At each front corner of a rover's welded body frame, a short member joins the rocker's pivot block to the front cross tube. Measured forward from the block's face, the frame ends at 40 mm, and the 25 mm square cross tube butts against the member's inner side from 15 to 40 mm. Block and cross tube are aluminium 6061, and the block is 25 mm thick. A painted side sheet lies on the outer face, held by 3.9 mm tapping screws at 8 and 30 mm, halfway up. With the arm stretched forward, the cross tube presses down with about 290 N on each side. One goes on the left and one on the right, two a year.

With 290 N acting 27.5 mm from the block, the bending is only 8 N m. The neighbours therefore set the section: 25 × 25 mm box tube lies flush with the block and the cross tube. A 2 mm wall gives about 6 MPa, so the softening beside the welds doesn't matter, and it is thick enough to hold a tapping screw.

It is aluminium 6061, to weld to the same alloy, and is sawn square to 40 mm.

The 3.1 mm pilot holes are drilled in both side faces. One piece then fits left and right, and nobody can weld in the wrong one. It can still go in back to front, which sets both holes 2 mm too far forward, so the end with a hole 8 mm away is marked before welding and goes against the block. On the inner face the front hole disappears under the cross tube.

CAD program (build123d, mm):

```python
"""Front rail. x runs backward, from the frame's front end at x = 0 to the pivot block's face at x = 40."""

import math
from build123d import *

TUBE_R = 2.5
FRAME_TUBE = (25, 25, 2)
PILOT = {2.9: 2.3, 3.9: 3.1}  # for tapping screws
PIVOT_X = -80
FRAME_ENDS = (-180, 205)
BLOCK_L = 120
FRAME = FRAME_TUBE[0]
RAILS = {"front": (FRAME_ENDS[0], PIVOT_X - BLOCK_L / 2), "rear": (PIVOT_X + BLOCK_L / 2, FRAME_ENDS[1])}
WING_SCREWS = (-170, -148)
MIN = (Align.CENTER, Align.CENTER, Align.MIN)
CUT = Mode.SUBTRACT
X, Y, Z = Vector(1, 0, 0), Vector(0, 1, 0), Vector(0, 0, 1)


def at(origin, z=Z, x=None):
    return Location(Plane(origin, z_dir=z, x_dir=x or (Y if abs(Vector(z).X) > 0.9 else X)))


def box_tube(size, length, start=0, end=0, holes=()):
    """A box tube along x, its ends bevelled about y. Holes are (diameter, point, direction, depth), drilled from the point."""
    w, h, wall = size
    with BuildPart() as tube:
        with BuildSketch(Plane.YZ.offset(-h)):
            RectangleRounded(w, h, TUBE_R)
            RectangleRounded(w - 2 * wall, h - 2 * wall, TUBE_R - wall, mode=CUT)
        extrude(amount=length + 2 * h)
        split(bisect_by=Plane((0, 0, 0), z_dir=(1, 0, -math.tan(math.radians(start)))))
        split(bisect_by=Plane((length, 0, 0), z_dir=(-1, 0, math.tan(math.radians(end)))))
        for d, point, way, depth in holes:
            with Locations(at(point, way)):
                Cylinder(d / 2, depth, align=MIN, mode=CUT)
    return tube.part


def pilots(xs, way):
    """Pilot holes for tapping screws in one wall of a frame tube, the one that looks that way."""
    return [(PILOT[3.9], X * x + way * FRAME / 2, -way, 5) for x in xs]


def rail(which, screws):
    start, end = RAILS[which]
    return FRAME_TUBE, end - start, 0, 0, [hole for way in (Y, -Y) for hole in pilots([x - start for x in screws], way)]


FRONT_RAIL = rail("front", WING_SCREWS)

result = box_tube(*FRONT_RAIL)
```
